An M8 screw in the end of a motor shaft holds the belt pulley against its shoulder. Its head, 13 mm across, is far smaller than the pulley's 24 mm bore, so something has to bridge the two.

The pulley's face around the bore is flat from 25 mm out to 60 mm diameter, in a dish 5 mm deep. A keyway 8 mm wide cuts it out to a radius of 15.3 mm. The shaft ends 0.5 mm below that face and must not be touched. The screw is tightened to 20 N m, about 12.5 kN, and must stay tight while the motor reverses. It is undone when the pulley is changed. Quantity: 1,500 a year.

The load goes in under a small head and comes out on a wide ring, so this washer works in bending. Across a diameter, half the load, 6,250 N, acts on a lever of about 5.9 mm. With 6 mm of thickness the section modulus is (34 − 9) × 6² / 6 = 150 mm³, and the stress about 250 MPa. At 3 mm it would be four times that, and the washer would dish into the bore.

The outside is 34 mm, so it reaches past the keyway and presses the pulley's face with about 30 MPa. The bore is 9 mm, the normal clearance for M8.

It is turned from free-cutting bar, parted off and faced, which needs no tooling. The outer edge on the visible side has a 0.5 mm chamfer, and the part is tumbled and blackened.

The model, in build123d:

```python
"""Pulley washer."""

from build123d import *

LEAD = 0.5  # chamfer of the visible outer edge
WASHER_D, WASHER_T = 34, 6
CLEAR = {2.5: 2.8, 3: 3.4, 4: 4.5, 8: 9}
UP = (Align.CENTER, Align.CENTER, Align.MIN)


def make_sleeve(bore, outside, length):
    with BuildPart() as sleeve:
        Cylinder(outside / 2, length, align=UP)
        Cylinder(bore / 2, length, align=UP, mode=Mode.SUBTRACT)
    return sleeve.part


with BuildPart() as washer:
    add(make_sleeve(CLEAR[8], WASHER_D, WASHER_T))
    chamfer(washer.edges().filter_by(GeomType.CIRCLE).group_by(Axis.Z)[-1].sort_by(SortBy.RADIUS)[-1], LEAD)

result = washer.part
```
